Background: an antenna mast stands on the thin hull of an underwater vehicle. A piece inside the hull must take its screws and spread their pull.

Requirements, from a datum on the hull's axis under the middle of the mast's foot, x aft:

- Hull inside: radius 115 mm about a centre 13 mm above the axis; wall 4 mm, foot 5 mm.
- Four M5 screws, 20 mm long, at x = ±32 mm, 11° to each side of the top, square to the skin.
- A cable's plug passes at x = -16 mm and needs a 24 mm hole.
- A chassis slides by underneath: stay above 109 mm and within 48 mm to each side. Foam begins at x = 45 mm.
- Ahead of x = -18 mm a hatch's opening leaves the hull only 34 mm wide to each side. The hatch is as thick as the hull and closes flush with it: stay below the hull's inside there.
- A hand pushes the mast with 200 N, 244 mm above the hull.
- Sea water; 25 a year.

The hand's push tips the mast with 200 x 0.248 = 50 N m at the hull's inside. The screw rows are 44 mm apart there, so the pair on one side pulls with 1.1 kN, or 570 N a screw.

A block of phenolic laminate bears that. Each screw reaches 11 mm into it, and 570 / (π x 5 x 11) is 3.3 MPa on the thread. It can't corrode, and it bonds well to a laminate hull.

The block is sawn, and its top swept to the hull's radius so that the glue lies even. Its flat underside is 113 mm above the axis, 4 mm clear of the passing chassis. That leaves 15 mm of thickness at the middle and 8.5 mm at the edges. It measures 84 x 76 mm, which spreads the pull past the screws and stops short of the foam. Ahead of x = -18 mm its edges reach 4 mm past the hull, under the hatch. They rise no higher than the hull's inside, so the hatch still closes, but glue that squeezes out there must be wiped off before it sets.

CAD program (CadQuery, mm):

```python
"""Mast backing."""

import math
import cadquery as cq

HULL_R = 119
FLANK = 13
WALL = 4
INNER_R, AXIS_Z = HULL_R - WALL, HULL_R + FLANK
FOOT_FROM = 821
FOOT_TO = 913
FOOT_X, FOOT_SCREW_X, FOOT_SCREW_ANGLE = (FOOT_FROM + FOOT_TO) / 2, 32, 11
FOOT_SCREW_D = 5
MAST_CABLE_X = 851
PLUG_PASS = 24
MAST_BACKING_L, MAST_BACKING_HALF, MAST_BACKING_T = 84, 38, 15


def crown_section(half, low):
    """What fits under the hull's top, that far to each side and down to that height."""
    side = FLANK + math.sqrt(INNER_R**2 - half**2)
    return (
        cq.Workplane("YZ")
        .moveTo(-half, low)
        .lineTo(half, low)
        .lineTo(half, side)
        .threePointArc((0, FLANK + INNER_R), (-half, side))
        .close()
    )


def foot_screws(angle):
    """A pair of screw holes, square to the hull so many degrees from the top toward starboard."""
    a = math.radians(angle)
    plane = cq.Plane(origin=(0, 0, FLANK), xDir=(1, 0, 0), normal=(0, math.sin(a), math.cos(a)))
    return (
        cq.Workplane(plane)
        .pushPoints([(-FOOT_SCREW_X, 0), (FOOT_SCREW_X, 0)])
        .circle(FOOT_SCREW_D / 2)
        .extrude(HULL_R)
    )


cable_pass = cq.Workplane("XY").center(MAST_CABLE_X - FOOT_X, 0).circle(PLUG_PASS / 2).extrude(AXIS_Z)

result = (
    crown_section(MAST_BACKING_HALF, AXIS_Z - WALL - MAST_BACKING_T)
    .extrude(MAST_BACKING_L / 2, both=True)
    .cut(foot_screws(-FOOT_SCREW_ANGLE))
    .cut(foot_screws(FOOT_SCREW_ANGLE))
    .cut(cable_pass)
)
```
